A flail's working depth is set by two shoes that slide over stony ground, one at each end of the rotor. In a turn one of them may carry the whole flail, 12 kN. Two legs of 48.3 mm tube, 360 mm apart, hold it from above; each is pinned between a pair of 6 mm lugs that stand on the shoe, so the pair measures about 60 mm over all. The hammers pass 66 mm inboard of the legs' centre line, and the ends of their bolts 58.5 mm; the shoe must stay 15 mm clear of both. The vehicle drives forward and backward with the shoe down, and mustn't dig in either way. It wears all day, so 40 a year go on new machines, besides spares.

Wear and stones decide the material and the thickness. If 12 kN stand on one stone halfway between the legs, the bending moment is 12 × 0.36 / 4 = 1.08 kN m. A section 86 wide and 15 thick has 3,225 mm³, so that is 335 MPa, which S355 would only just bear.

A stone 90 mm high under the rear tip is worse. It pushes square to that end's slope of 38°, with 12 / cos 38° = 15.2 kN, 157 mm from the end of the lugs. That is 2.4 kN m or 740 MPa. S355 would bend; wear steel of 450 HB, with a yield of around 1,100 MPa or more, doesn't, and it lasts longer on stones. A plate of 10 mm has only 1,433 mm³; at 1,670 MPa even this steel would bend. The 5 mm more lie underneath, so that lugs and pins sit as they would on a 10 mm plate, and the flail cuts 5 mm less deep at each setting than it would with that plate.

The width of 86 mm leaves 13 mm beside each lug for its weld, 23 mm to the hammers, and 15.5 mm to the ends of the hammers' bolts. At 90 mm these would pass at 13.5 mm, which is 1.5 mm too near. Between the bends the sole is flat for about 420 mm, which spreads 12 kN to roughly 0.3 MPa on the soil.

Both ends turn up, the front one steeply and the rear one more gently, so it rides over the ground in either direction. The bends have a 45 mm inner radius, three times the thickness, which this hard plate needs. They start 2 mm or more beyond the lugs, so that these stand on flat plate. Both ends taper to 30 mm, so that they push stones aside.

The part in build123d (millimetres):

```python
"""Skid. The origin is on the rotor axis, above the shoe, with y = 0 on the legs' centre line and -x to the front. The sole is drawn as it is stowed, sloping down to the rear by 7 degrees."""

import math
from dataclasses import dataclass
from build123d import *

LEFT, RIGHT = SIDES = (-1, 1)
SKID_SKIN = ((-278, -229), (-218, -315), (251, -370), (374, -295))
SKID_T = 15
SKID_WIDTH = 86
SKID_TIP = 30


def polar(origin, radius, angle):
    return origin[0] + radius * math.cos(math.radians(angle)), origin[1] + radius * math.sin(math.radians(angle))


def heading(a, b):
    return math.degrees(math.atan2(b[1] - a[1], b[0] - a[0]))


@dataclass(frozen=True)
class Fold:
    """A bent strip: the corners of one skin, the thickness to the left of that skin, and the inner radius of each bend."""
    skin: tuple
    t: float
    r: object

    def turns(self):
        heads = [heading(a, b) for a, b in zip(self.skin, self.skin[1:])]
        radii = self.r if isinstance(self.r, tuple) else [self.r] * len(heads)
        return [((b - a + 180) % 360 - 180, r) for a, b, r in zip(heads, heads[1:], radii)]

    def legs(self, depth=0):
        """The straight stretches, at a depth under the skin."""
        backs = [0, *((r + self.t * (turn > 0)) * math.tan(math.radians(abs(turn)) / 2) for turn, r in self.turns()), 0]
        return [tuple(polar(polar(end, back, heading(a, b)), depth, heading(a, b) + 90) for end, back in ((a, backs[k]), (b, -backs[k + 1])))
                for k, (a, b) in enumerate(zip(self.skin, self.skin[1:]))]

    def corner(self, k, depth):
        """Where the legs at corner k would meet, at a depth under the skin."""
        turn = self.turns()[k - 1][0]
        return polar(self.skin[k], depth / math.cos(math.radians(turn / 2)), heading(*self.skin[k - 1:k + 1]) + 90 + turn / 2)

    def trace(self, depth=0):
        """Draws the strip's line at that depth into the open BuildLine, and gives its two ends."""
        legs, last = self.legs(depth), None
        for a, b in legs:
            if last:
                TangentArc(last @ 1, a, tangent=last % 1)
            last = Line(a, b)
        return legs[0][0], legs[-1][1]

    def section(self):
        with BuildSketch(Plane.XZ) as section:
            with BuildLine():
                for a, b in zip(self.trace(), self.trace(self.t)):
                    Line(a, b)
            make_face()
        return section.sketch


def outline(points, mode=Mode.ADD):
    """A polygon in the open sketch; a third number rounds that corner."""
    flat = [p[:2] for p in points]
    if sum(a[0] * b[1] - a[1] * b[0] for a, b in zip(flat, flat[1:] + flat[:1])) < 0:
        flat.reverse()
    with BuildSketch(mode=Mode.PRIVATE) as shape:
        Polygon(*flat, align=None)
        for point in points:
            if len(point) > 2:
                fillet(shape.vertices().sort_by_distance((*point[:2], 0))[0], point[2])
    add(shape.sketch, mode=mode)


SKID = Fold(SKID_SKIN, SKID_T, 45)

toe, _, heel = SKID.legs()
with BuildPart() as skid:
    extrude(SKID.section(), SKID_WIDTH / 2, both=True)
    for root, tip in (toe[::-1], heel):  # both ends taper to a blunt tip
        (x, z), length = polar((0, 0), 1, heading(root, tip)), math.dist(root, tip)
        with BuildSketch(Plane((root[0], 0, root[1]), x_dir=(x, 0, z), z_dir=(-z, 0, x))):
            for side in SIDES:
                outline([(25, side * SKID_WIDTH / 2), (length, side * SKID_WIDTH / 2), (length, side * SKID_TIP / 2)])
        extrude(amount=SKID_T, both=True, mode=Mode.SUBTRACT)

result = skid.part
```
